The battery socket of a duct robot sits in an aluminium hull, and this holder must keep its live contacts off the metal while users push the plug in and pull it out every day. From the roof of the plug's pocket, the hull has a bore of 13 mm diameter, 9 mm deep, which goes on upward at 11 mm diameter for another 5 mm. The XT30 socket measures 10.2 × 5.2 × 12 mm and opens downward, with two solder cups on its back, 2 mm across, 3.5 mm long and 5 mm apart, each with a 1.8 mm lead; 200 are needed a year.

Plugging in pushes the socket up into the hull, so the holder is stepped: a body of 12.8 mm diameter bears on the shoulder of the bore, and a neck of 10.8 mm goes on above it. The 0.2 mm of play leaves room for the adhesive that takes the pull.

The socket sits 5 mm deep in a recess of its own shape, so 7 mm stand free for the plug. Each solder cup has its own 3.6 mm way up through the neck, with 1.4 mm of plastic between the two and 1.1 mm toward the hull. The cups end well inside the 8 mm long ways, and the potting that holds the socket can fill round them. Neither pole can then touch the other or the aluminium.

PA12 insulates and stands the daily tugging. Printed from powder, 200 small pieces a year need no tool.

The model, in CadQuery:

```python
"""Socket holder. The socket is potted in it; each solder cup and its lead has a way of its own."""

import cadquery as cq

XT30 = (10.2, 5.2, 12)
XT30_PITCH = 5
HOLDER_D, HOLDER_L, HOLDER_NECK_D, HOLDER_NECK_L, HOLDER_PLAY = 13, 9, 11, 4, 0.2  # insulates the socket from the hull
HOLDER_SEAT, HOLDER_WAY_D = 5, 3.6


def xt30_plan(grow=0):
    return cq.Sketch().rect(XT30[0] + 2 * grow, XT30[1] + 2 * grow).vertices().fillet(2 + grow)


wide, neck, c = HOLDER_D - HOLDER_PLAY, HOLDER_NECK_D - HOLDER_PLAY, 0.5

seat = cq.Workplane("XY").placeSketch(xt30_plan(HOLDER_PLAY / 2)).extrude(HOLDER_SEAT)

holder = (
    cq.Workplane("XY")
    .circle(wide / 2)
    .extrude(HOLDER_L)
    .faces(">Z")
    .workplane()
    .circle(neck / 2)
    .extrude(HOLDER_NECK_L)
    .faces(">Z")
    .edges()
    .chamfer(c)
    .cut(seat)
    .faces(">Z")
    .workplane(origin=(0, 0, 0))
    .rarray(XT30_PITCH, 1, 2, 1)
    .hole(HOLDER_WAY_D)
)

result = holder
```
